The rod of a hydraulic cylinder drives one jaw of a rail clamp through this eye.

Interfaces, from the pin's axis and the eye's middle:
- Pin of 20 mm in two pressed bushes, 24 mm outside, 20 long, with a 14 mm gap between them.
- Jaw arms on both sides, inner faces 66 mm apart, with a 2 mm bronze washer at each.
- The rod, 25 mm, of chromed 42CrMo4, is welded on square to the pin. Its end face sits 17 mm from the pin's axis.

The eye is pushed with 19.6 kN and pulled with 14.7 kN while it swings about 23°. The bushes need a true bore although the weld is only a few millimetres away. The rest of the eye should stay within 30 mm of the pin's axis.

A short length of round S355, turned and bored along its axis, is the simplest eye. S355 welds readily, but the rod's 42CrMo4 hardens and can crack beside a cold weld. So the chrome is ground off where the weld goes, and the joint is preheated to about 300 °C and left to cool slowly under a blanket.

It is 60 mm long. With two 2 mm washers between arms 66 mm apart, 2 mm of float is left in all. The 40 mm outside leaves an 8 mm wall round the 24 mm bore, and the pull makes only 14,700 / (2 × 8 × 60) = 15 MPa there. The wall is thicker than strength asks, because the weld's heat would distort a thin ring.

A round pocket, 25 mm wide, is milled into the side down to 17 mm from the axis. The rod's end stands in it, centred and square before welding, with 5 mm of steel left to the bore.

The bore is brought to size after welding, so the bushes press into a true hole. Chamfers of 1 mm lead them in.

The model, in FreeCAD:

```python
"""Rod eye."""

import FreeCAD as App
import Part
from FreeCAD import Vector

LEAD_IN = 1
ROD_D = 25
EYE_D, EYE_W, EYE_FLAT = 40, 60, 17
EYE_BUSH_D = 24


def rims(part, d):
    """The circular edges of that diameter."""
    circles = [e for e in part.Edges if isinstance(e.Curve, Part.Circle)]
    return [e for e in circles if abs(2 * e.Curve.Radius - d) < 1e-3]


base = Vector(0, 0, -EYE_W / 2)
eye = Part.makeCylinder(EYE_D / 2, EYE_W, base)
eye = eye.cut(Part.makeCylinder(EYE_BUSH_D / 2, EYE_W, base))
eye = eye.makeChamfer(LEAD_IN, rims(eye, EYE_D) + rims(eye, EYE_BUSH_D))

rod = Part.makeCylinder(ROD_D / 2, EYE_D)
rod.Placement = App.Placement(
    Vector(EYE_FLAT, 0, 0),
    App.Rotation(Vector(0, 1, 0), Vector(0, 0, 1), Vector(1, 0, 0)),
)
eye = eye.cut(rod)

result = eye
Part.show(result)
```
